A flat bracket with a junction box and a work lamp, about 1 kg together, has to stand clear of a monitor's air cage, so that air can still get in through the cage's windows. Your part goes between them at each of two screws: 80 a year.

From the monitor's axis, the cage's round outside is at 88 mm and the bracket's underside at 120 mm. The M6 screws stand radially, 84 mm apart along the axis, and thread into the cage, which is aluminium. One of them stands on a rib between two windows, 36 mm wide. Toward the muzzle, 10 mm from that screw, the cage begins to rise to a collar. The lamp stands 160 mm to one side of the screws. The part must not reach over the windows.

It lives in spray, shakes with the jet, and is clamped with about 6 kN.

The two surfaces leave 120 − 88 = 32 mm. The spacer is to stand in a flat 0.5 mm deep, which the cage has yet to get, so it is 32.5 mm long. What remains to choose is the diameter. At 16 mm, with a 6.6 mm hole for the M6 screw, the ring has 167 mm² of metal, and 6 kN of clamping gives 36 MPa. It also stands well inside the 36 mm rib, covers no window and ends 2 mm short of the collar.

A wider spacer would gain little and need a wider, deeper flat: the cage is round, and at the edges of a 16 mm spacer it has already fallen away by 0.36 mm.

Without the flat, the spacer would touch the cage only along a line. That is too poor a seat: 8.4 mm long beside the hole and pressed about 3 mm wide, it would take the 6 kN at about 250 MPa, not 36, close to the 276 MPa at which 6061-T6 yields, and the bracket could rock about it as the lamp shakes. So I ask the cage's designer for a flat 18 mm across and 0.5 mm deep at each screw, square to the screw. Over 18 mm the cage falls away by 0.46 mm, so 0.5 mm is deep enough to make all of it flat, and it ends 1 mm short of the collar. There the spacer's end, 15 mm across inside its chamfer, bears on about 142 mm², at 42 MPa, and the bracket stays at 87.5 + 32.5 = 120 mm.

I take 6061-T6, the same family as the cage, because steel would start corrosion there in constant spray. It is turned from bar, drilled, parted off and faced, and painted. The outer edges have 0.5 mm chamfers. Both ends are alike, so it can't be fitted the wrong way round.

The model, in CadQuery:

```python
"""Bracket spacer."""

import cadquery as cq

CLEAR = {3: 3.4, 4: 4.5, 5: 5.5, 6: 6.6, 8: 9, 10: 11, 12: 13.5, 16: 18, 20: 22}
BRACKET_W = 120

CAGE_R, FLAT_DEPTH = 88, 0.5  # the round cage has yet to get this flat under the spacer
SPACER_LENGTH = BRACKET_W - CAGE_R + FLAT_DEPTH

result = (
    cq.Workplane("XY")
    .circle(8)
    .extrude(SPACER_LENGTH)
    .edges("%CIRCLE")
    .chamfer(0.5)
    .faces(">Z")
    .workplane()
    .hole(CLEAR[6])
)
```
